- Covers the left post of a patrol robot's folding mast and hides its cables. Outdoors.
- Datum: fold axis, at the inner face of the post's metal spar; x outward, y rearward, z up.
- Spar: 12 mm thick, 62 mm wide, round foot of 31 mm radius about the axis, top at z = 273. M4 threads in its rear edge at x = 6, z = 18 and 200.
- The foot turns 90° in a roof slot, x = −1.5 to 50.5. Rubber flaps there seal on a 34 mm radius, and bend down under the folded post.
- An arm cover stands against the post at x = 49, from z = 8 to 198.5. Its screw bosses end at x = 83, z = 53 and 153.5, for 3.5 mm screws driven from inside the post.
- Four cables up to 5 mm enter through the foot. Pressure-pad leads of 2.5 mm pass the rear wall at x = 24, z = 40 and x = 17, z = 32, behind a glued-on pad, and the outer wall at y = 0, z = 32 and y = 9, z = 174.5, level with the arm cover's two lead holes.
- A 20 mm blanking plug sits at z = 230.
- 100 a year.

The flaps can seal only if the foot keeps its outline as it turns, so its lower half is a round of 34 mm radius about the fold axis. Past about 50° of fold the post's flat rear face comes down on the flaps and bends them. The post rises from it at the same 68 mm width, to z = 276.

The shell is a deep tray, open toward the spar. Its rear wall is 3 mm and lies against the spar's edge, where two countersunk M4 screws hold it. The front wall is thinner and leaves 0.4 mm, so across its width the shell slips on without forcing. Lengthwise 0.4 mm could jam: the spar is 304 mm long, and a PA12 print can come out 0.3% short, which is 0.9 mm. So the pocket's top is at z = 274, which makes it 305.2 mm long and leaves 2 mm of wall above it. The same print brings the screw holes, 182 mm apart, 0.55 mm too close, and a 4.5 mm hole gives an M4 only 0.25 mm each way. So the upper hole and its countersink are stretched by 1.5 mm along z, and the lower screw places the shell.

Two hollow towers, 14 mm across and 34 mm tall, reach out to the arm cover's bosses. The screwdriver goes up inside them, so the arm cover shows no screw. A 10 mm wide slot through the foot gives the cables room to bow as the post folds, and 8 mm holes pass the pad leads.

Towers and pocket would draw from a mould along x, but the holes in the rear wall would need a slide. For 100 a year I print it in PA12 and paint it.

CAD program (CadQuery, mm):

```python
"""Post shell left."""

import cadquery as cq

CLEAR = {2.9: 3.4, 3: 3.4, 3.5: 4, 4: 4.5, 5: 5.5, 6: 6.6}
SINK_D = 2.24 * 4  # the head of an ISO 10642 M4
FOLD_Z = 562
SHOULDER_Z = 792
MAST_L = SHOULDER_Z - FOLD_Z
WALL = 2.5  # plastic covers
POST_W = 49
POST_D = 68
POST_OVER = 46
POST_R = 28
PIVOT_CAP_HOLE = 20
ARM_COVER = (49, 40.5, 190.5)
ARM_COVER_Z = 8
ARM_COVER_SCREWS, TOWER_D, TOWER_H = (45, ARM_COVER[2] - 45), 14, 34
SPAR_T = 12
SPAR_W = 62
POST_SCREW_ZS = (18, 200)
POCKET_RISE = 0.8  # more room above the spar: a print can come out 0.9 short
SCREW_STRETCH = 1.5  # of the upper screw's hole, along z: a print can bring the holes 0.55 too close
HUB_NOTCH = (45, 7, 17)
PAD_LEADS = ((24, 40), (17, 32))
PAD_HOLE = 8
BEAM_PAD_LINK_Y = 9


def at_x(x):
    """Workplane (y, z), facing +x."""
    return cq.Workplane("YZ", origin=(x, 0, 0))


def at_y(y):
    """Workplane (x, z), facing -y."""
    return cq.Workplane("XZ", origin=(0, y, 0))


def cylinders(plane, points, diameter, length):
    """Cylinders from the plane along its normal; a negative length goes the other way."""
    return plane.pushPoints(points).circle(diameter / 2).extrude(length)


TOWERS = [(0, ARM_COVER_Z + z) for z in ARM_COVER_SCREWS]
BEAM_PAD_LINK_Z = 2 * ARM_COVER_Z + ARM_COVER[2] - PAD_LEADS[1][1]  # level with the arm cover's upper hole


def post_outline(inset, plane, rise=0):
    half, top, radius = POST_D / 2 - inset, MAST_L + POST_OVER - inset + rise, POST_R - inset
    return (
        plane.moveTo(-half, 0)
        .threePointArc((0, -half), (half, 0))
        .lineTo(half, top - radius)
        .tangentArcPoint((half - radius, top), relative=False)
        .lineTo(radius - half, top)
        .tangentArcPoint((-half, top - radius), relative=False)
        .close()
    )


def make_post_shell_left():
    """Open toward the spar; two hollow towers carry the arm cover. Its foot is a round hub, on which the roof's flaps seal"""
    wall, (length, start, end) = (POST_D - SPAR_W) / 2, HUB_NOTCH
    shell = post_outline(0, at_x(0)).extrude(POST_W)
    shell = shell.union(cylinders(at_x(POST_W), TOWERS, TOWER_D, TOWER_H))
    pocket = cq.Workplane("YZ", origin=(0, -0.2, 0))
    shell = shell.cut(post_outline(wall - 0.2, pocket, POCKET_RISE).extrude(POST_W - WALL))
    shell = shell.cut(cylinders(at_x(POST_W - WALL), TOWERS, TOWER_D - 4, TOWER_H))
    shell = shell.cut(cylinders(at_x(POST_W + TOWER_H), TOWERS, CLEAR[3.5], -WALL))
    shell = shell.cut(cylinders(at_x(POST_W), [(0, MAST_L)], PIVOT_CAP_HOLE, -WALL))
    notch = (
        cq.Workplane("XY")
        .center(0, (start + end) / 2)
        .rect(2 * length, end - start)
        .extrude(-POST_D)
        .edges("|Z")
        .fillet(3)
    )
    shell = shell.cut(notch)  # it stays under the roof
    shell = shell.cut(cylinders(at_y(POST_D / 2), PAD_LEADS, PAD_HOLE, 2 * wall))
    pad_links = [(0, PAD_LEADS[1][1]), (BEAM_PAD_LINK_Y, BEAM_PAD_LINK_Z)]
    shell = shell.cut(cylinders(at_x(POST_W), pad_links, PAD_HOLE, -WALL))
    shell = shell.copyWorkplane(
        cq.Workplane("ZX", origin=(SPAR_T / 2, POST_D / 2, POST_SCREW_ZS[0]))
    ).cskHole(CLEAR[4], SINK_D, 90, depth=2 * wall)  # this screw places the shell

    # The upper screw's hole, stretched along z
    upper = (SPAR_T / 2, POST_SCREW_ZS[1])
    slot = (
        at_y(POST_D / 2)
        .center(*upper)
        .slot2D(CLEAR[4] + SCREW_STRETCH, CLEAR[4], 90)
        .extrude(2 * wall)
    )
    sink = (
        at_y(POST_D / 2)
        .center(*upper)
        .slot2D(SINK_D + SCREW_STRETCH, SINK_D, 90)
        .workplane(offset=(SINK_D - CLEAR[4]) / 2)
        .slot2D(CLEAR[4] + SCREW_STRETCH, CLEAR[4], 90)
        .loft()
    )  # its countersink, 90 degrees
    return shell.cut(slot).cut(sink)


result = make_post_shell_left()
```
